Design the top beam of the steel frame that carries a robot's screen head. Datum: the middle of the beam's top face, x to the right.

It fits between two posts whose inner faces are at x = ±140; they are 30 mm deep. A hollow middle post, 30 × 30, ends under it at x = 0, 40 mm below the top face, and brings the head's cables. On top lies the head's floor, 2 mm steel, with 5 mm holes at x = ±35 and ±70 and a cable grommet at x = 0, whose underside is Ø24 and 2 mm deep.

A USB socket snaps into the rear face, 8 mm below the top, at x = 0. It needs a 27 × 10 mm window in a 1.5 mm wall. People lean on the screen with up to 120 N, 58 mm above the top. 200 a year.

The USB socket's catches ask for a 1.5 mm wall, and the posts for a depth of 30 mm. Steel tube of 40 × 30 × 1.5 gives both and fills the height above the middle post. It is sawn to 280 mm, welded to the posts and powder coated with them.

A lean of 120 N, 58 mm above the top and so 78 mm above the tube's middle, twists the beam by 9.4 Nm. In this closed section that is 9,400 / (2 × 28.5 × 38.5 × 1.5) = 2.9 MPa. At the top face the lean's moment is 120 × 0.058 = 7 Nm. The head's four screws hold it over a 13 mm lever, since the tube's corners are rounded by 2 mm: 7 / 0.013 / 4 = 135 N each. They go into M4 rivet nuts, in 6 mm holes in the top wall only, since the inside can't be reached.

A 25 mm hole through top and bottom passes the cables and clears the grommet. The socket's window is milled with 1.5 mm corners.

The model, in CadQuery:

```python
"""Frame lintel. The origin is the middle of the tube, 20 mm below the brief's datum; the rear face is at -y."""

import cadquery as cq

HALF = 180
FRAME_DEPTH = 30
POST_W = 40
LINTEL_H = 40
SPAN = 2 * (HALF - POST_W)
TUBE_WALL, TUBE_R = 1.5, 2
HEAD_SCREWS = (-70, -35, 35, 70)
HEAD_WAY = 25
SOCKET_W, SOCKET_H, SOCKET_R, SOCKET_DROP = 27, 10, 1.5, 8
RIVET_NUT = {4: (6, 9), 5: (7, 12)}  # outside, length


def box_tube(length, w, h, wall=TUBE_WALL, r=TUBE_R):
    outer = cq.Workplane("XY").box(length, w, h).edges("|X").fillet(r)
    inner = cq.Workplane("XY").box(length, w - 2 * wall, h - 2 * wall).edges("|X").fillet(r - wall)
    return outer.cut(inner)


socket = (
    cq.Workplane("XZ", origin=(0, -FRAME_DEPTH / 2, LINTEL_H / 2 - SOCKET_DROP))
    .rect(SOCKET_W, SOCKET_H)
    .extrude(-TUBE_WALL)
    .edges("|Y")
    .fillet(SOCKET_R)
)

lintel = (
    box_tube(SPAN, FRAME_DEPTH, LINTEL_H)
    .faces(">Z")
    .workplane(origin=(0, 0, 0))
    .hole(HEAD_WAY)
    .pushPoints([(x, 0) for x in HEAD_SCREWS])
    .circle(RIVET_NUT[4][0] / 2)
    .cutBlind(-LINTEL_H / 2)
    .cut(socket)
)

result = lintel
```
